A crank moves this slide along a fixed shaft, and it carries a removable bar that pushes test strips. Datum: a point on the shaft's axis; x along the shaft, y rear, z up.

- Shaft 5.97 mm; stroke 73 mm; end cheeks come to x -11.1 at the left end and x 18.6 at the right
- Crank pin 4 mm, y 5 to 11; its axis runs between z -2.5 and 23.5; stop it at z -4.5
- Bar's peg: 11 x 12 mm at y -18, narrowing by 0.6 degrees a side toward its end, centred at z 14, entering from the front to y -0.3; key below, 3 x 1.4; catch on top, 3 wide, 0.5 high, at y -6; released by hand
- Guide slot in a plate, z 45 to 46.5, y -0.1 to 2.75
- Optical switch at the left end: 3.2 mm gap at z 31.5, y 25 to 33
- Keep clear below z -6.3 in front of y 6, and below z 2.7 in front of y -9, where a fixed wall stands
- Loads: 2 N drag; 30 N from a hand at y -118
- Urine splashes; 3,000 a year

The slide must not jam when the pin pushes high above the shaft. The pin acts up to about 24.5 mm off the axis, and the hub bears over 26.7 mm between its chamfers, so it wedges only at a friction of 26.7 / (2 x 24.5) = 0.54. Greased acetal on steel has about 0.1. The hub reaches 10 mm left and 17.5 mm right, because the cheeks leave more room on the right.

Acetal runs on the shaft without a bush. The mould forms the bore small, and it is then drilled and reamed to 6.02 mm.

Two walls behind the upright form a 4.25 mm slot for the pin. A 2 mm floor closes it and is the crank's hard stop. The upright's top passes through the guide slot, and a thin finger reaches back to the switch.

The socket is 18 mm deep with 0.1 mm of play, a groove for the key and a window into which the catch snaps.

The part in CadQuery (millimetres):

```python
"""Slide arm. Its origin is on the shaft's axis; x runs along the shaft, y to the rear, z up.

PUSHER_SENSOR and the constants that end in _X, _Y or _Z are places in the whole machine, where the shaft lies at ROD_Y, ROD_Z.
"""

import math
import cadquery as cq

RIB_DRAFT = 0.6
BULKHEAD_Y = 164
CRANK_X = 77
DOWEL = (4, 16)
SLOTTED_Y = 138
LEAD_IN = 0.4
ROD_Y, ROD_Z = 128, 63
CRANK_R, SWING = 38.5, 71  # a short crank keeps its pin within 24.5 of the shaft
STROKE = 2 * CRANK_R * math.sin(math.radians(SWING))
SLIDER_HUB = (-10, 17.5)
STOP_Z, STOP_Y, STOP_T = 56.5, 134, 2  # the floor of the slide arm's slot: the crank pin's hard stop, 3 degrees past each end of the swing
SLIDER_BORE = 6.02  # reamed; the shaft has a thin film of PTFE grease, for a friction of 0.1, and the hub would wedge only from 0.54
SOCKET_Z, SOCKET_L, SOCKET_WALL, SOCKET_PLAY, CATCH_Y = 77, 18, 2.4, 0.1, ROD_Y - 6
BAR_T = 3
BAR_PEG = (11, 12)
BAR_KEY = 1.4
BAR_CHAMFER = 1
BRACKET_Z = 108
PUSHER_SENSOR = (CRANK_X - STROKE / 2, 94.5)


def pads(span, centres, size, radius=0, draft=0):
    """Blocks with (x, z) centres that run along y from span[0] to span[1] and narrow on the way."""
    outline = cq.Sketch().rect(*size)
    if radius:
        outline = outline.vertices().fillet(radius)
    return (
        cq.Workplane("XZ", origin=(0, span[0], 0))
        .pushPoints(centres)
        .placeSketch(outline)
        .extrude(span[0] - span[1], taper=draft)
    )


def shifted(points, by):
    return [(x + by[0], y + by[1]) for x, y in points]


def catch_window():
    """Where the push bar's detent rises behind the socket's roof."""
    centre = (0, SOCKET_Z - ROD_Z + (BAR_PEG[1] + SOCKET_WALL) / 2)
    return pads((2.5, CATCH_Y - ROD_Y), [centre], (BAR_T + 0.8, SOCKET_WALL + 1), draft=RIB_DRAFT)


def stop_relief():
    """The room under the hub and in front of the slot's floor, kept clear for the fixed parts below."""
    return pads((-4, STOP_Y - ROD_Y), [(0, -8.5)], (12, 7), draft=3)


top, slot, socket = BRACKET_Z - 1.5 - ROD_Z, DOWEL[0] + 0.25, [(0, SOCKET_Z - ROD_Z)]
walls, mouth = [(side * (slot / 2 + 1.4), top / 2) for side in (-1, 1)], [size + SOCKET_PLAY for size in BAR_PEG]
key, sole = [(0, SOCKET_Z - ROD_Z - BAR_PEG[1] / 2)], STOP_Z - STOP_T - ROD_Z
hub_length = SLIDER_HUB[1] - SLIDER_HUB[0]
back = BRACKET_Z + 3.5 - ROD_Z

arm = (
    cq.Workplane("YZ", origin=(SLIDER_HUB[0], 0, 0))
    .circle(6)
    .extrude(hub_length)
    .cut(pads((4.5, 7), [(0, 0)], (slot + 2, 12)))  # the crank pin comes down to the hub at each end of the stroke
    .union(pads((0, 2.5), [(0, back / 2)], (slot + 5.6, back)))
    .union(pads((0, SLOTTED_Y - ROD_Y), shifted(walls, (0, sole / 2)), (2.8, top - sole), draft=RIB_DRAFT))
    .union(pads((0, SLOTTED_Y - ROD_Y), [(0, sole + STOP_T / 2)], (slot + 2, STOP_T), draft=RIB_DRAFT))  # the slot's floor
    .cut(stop_relief())
    .union(pads((0, BULKHEAD_Y - 5 - ROD_Y), [(0, PUSHER_SENSOR[1] - ROD_Z)], (6, 2.2), draft=RIB_DRAFT))  # home flag
    .union(pads((0, -7), walls, (2.8, top), draft=RIB_DRAFT))
)
for end in (2.5, -SOCKET_L):
    arm = arm.union(pads((0, end), socket, [size + 2 * SOCKET_WALL + 0.3 for size in mouth], 1.5, RIB_DRAFT))
arm = (
    arm.union(pads((0, -SOCKET_L), key, (slot + 5.4, 2 * (BAR_KEY + SOCKET_WALL + 0.3)), 1.5, RIB_DRAFT))
    .cut(pads((-SOCKET_L, 0), socket, mouth, draft=RIB_DRAFT))
    .cut(pads((-SOCKET_L, BAR_CHAMFER - SOCKET_L), socket, [size + 2 * BAR_CHAMFER for size in mouth], draft=46))
    .cut(pads((-SOCKET_L, 0), key, (BAR_T + 0.8, 2 * (BAR_KEY + 0.3)), draft=RIB_DRAFT))  # groove for the bar's key
    .cut(catch_window())
    .cut(cq.Workplane("YZ", origin=(SLIDER_HUB[0], 0, 0)).circle(SLIDER_BORE / 2).extrude(hub_length))
)

# a chamfer at each mouth of the bore
arm = arm.faces("<X or >X").edges(cq.selectors.RadiusNthSelector(0)).chamfer(LEAD_IN)

result = arm
```
